Needed: 100,000 a year of the part that anchors the wrist end of an air bellows to the cloth of a soft glove.

Take the bellows' axis as datum, with x = 0 at the middle of the end fitting. The cloth lies 12 mm below the axis. The bellows' nozzle, 10.4 mm across, must be carried from below.

The end fitting is 7.6 mm long (on the thumb 1.7 mm more at one end) and snaps down over your part. Its toes leave 12.2 mm between them and hook at 9.9 mm depth. Above them are grooves 1.4 mm high and 14 mm across. A 2 mm web interrupts each groove at x = 0 and fixes the part lengthwise.

The bellows pushes along its axis with up to 13.5 N. The cloth is free for 16 mm on one side of x = 0 and 13 mm on the other. Either side may lie under folds that reach 9 mm below the axis. On the thumb it is the longer side, and there the bellows bends toward the cloth: 15.5 mm from x = 0 its folds reach 9.86 mm down. It is attached before the bellows is there.

The push acts 12 mm above the cloth, so it tips the part with 13.5 × 12 = 162 N·mm. A long sole answers that. It runs from −8.5 to 15.5 mm and is sewn on through five pairs of 1.4 mm holes. The pair farthest from the tipping edge is 21.7 mm away and lifts with 162 / 21.7 = 7.5 N, under 4 N a hole.

The sole is 2.2 mm thick, so its top lies at 9.8 mm and clears straight folds by 0.8 mm. It is 12 mm wide, to pass between the toes.

On the thumb a flat top does not clear the bent bellows: a fold would overlap the upper edge of the tail's end by 9.86 − 9.8 = 0.06 mm, and rub there. So the tail's top is bevelled, 0.5 mm deep at the end and over the last 3 mm, which takes in the last pair of holes whole; the folds clear it by 0.3 mm.

Two wings, 13.8 mm across and 1.2 mm thick, reach 0.8 mm over the toes. A 2.2 mm notch in each takes the fitting's web. A narrow saddle between the stitch holes rises to just under the nozzle.

Acetal is hard and slippery, so the toes slide over the wings. It is injection moulded and parted under them. The lower edge is chamfered 0.5 mm to spare the cloth.

The model, in build123d:

```python
"""Root foot. Under each inlet: its long sole lies on the back of the hand, and bears the bellows' tilt there"""

import math
from build123d import *

BELLOWS_WALL = 0.6
GLUE_GAP = 0.08
NIPPLE_D = 9
NOZZLE_R = NIPPLE_D / 2 + GLUE_GAP + BELLOWS_WALL
CLIP_W = 7.6
WING_W, WING_T, WING_DEPTH, KEY_W, SNAP_PLAY = 13.8, 1.2, 9.8, 2, 0.1  # a clip's toes hook 0.8 under the wings of its foot
ROOT_SADDLE = (4, 1.4)
STITCH_HOLE = 1.4
STITCH_PITCH = (4.4, 6)
STITCH_EDGE = 1.8
SOLE_W = 12
ROOT_SOLE = (-8.5, 15.5)
TAIL_BEVEL = (3, 0.5)  # length, and depth at the tail's end; it starts clear of the last stitch holes
CREST = 12
DRAFT = 0.7


def stitch_rows(ends=None):
    """Two rows under the clip; a long sole has one more at each end, and one half way along its tail."""
    front, rear = -STITCH_PITCH[0] / 2, STITCH_PITCH[0] / 2
    return [ends[0] + STITCH_EDGE, front, rear, (rear + ends[1] - STITCH_EDGE) / 2, ends[1] - STITCH_EDGE] if ends else [front, rear]


def sole_outline(ends, depth=CREST):
    with BuildSketch(Plane.XY.offset(-depth)) as outline:
        with Locations((sum(ends) / 2, 0)):
            RectangleRounded(ends[1] - ends[0], SOLE_W, 2.5)
    return outline.sketch


def flat_sole(ends):
    with BuildPart() as sole:
        extrude(sole_outline(ends), CREST - WING_DEPTH)
    return sole.part


def rib(at, size, z0, z1, draft=DRAFT):
    """A rib that has that size at its top z1, and grows toward its root z0."""
    return Solid.make_loft([Wire.make_rect(*(s + 2 * abs(z - z1) * math.tan(math.radians(draft)) for s in size), Plane(origin=(*at, z))) for z in (z0, z1)], ruled=True)


sole = flat_sole(ROOT_SOLE)
rows = stitch_rows(ROOT_SOLE)
carries = NOZZLE_R
saddle = ROOT_SADDLE

with BuildPart() as foot:
    add(sole)
    chamfer(foot.faces().sort_by_distance((0, 0, -CREST))[0].edges(), 0.5)
    bevel_l, bevel_h = TAIL_BEVEL
    start = ROOT_SOLE[1] - bevel_l
    with BuildSketch(Plane.XZ):  # room for the thumb's bellows, which bends down over the tail
        Polygon((start, -WING_DEPTH), (start + 2 * bevel_l, -WING_DEPTH - 2 * bevel_h), (start + 2 * bevel_l, 0), align=None)
    extrude(amount=SOLE_W, both=True, mode=Mode.SUBTRACT)
    with BuildSketch(Plane.XY.offset(-WING_DEPTH)):
        Rectangle(CLIP_W, WING_W)
        with Locations((0, WING_W / 2), (0, -WING_W / 2)):
            Rectangle(KEY_W + 2 * SNAP_PLAY, WING_W - SOLE_W, mode=Mode.SUBTRACT)  # for the clip's keys
    extrude(amount=WING_T)
    add(rib((0, 0), saddle, -WING_DEPTH, -carries - SNAP_PLAY / 2))
    with Locations([(x, side * STITCH_PITCH[1] / 2) for x in rows for side in (-1, 1)]):
        Hole(STITCH_HOLE / 2, 2 * CREST)

result = foot.part
```
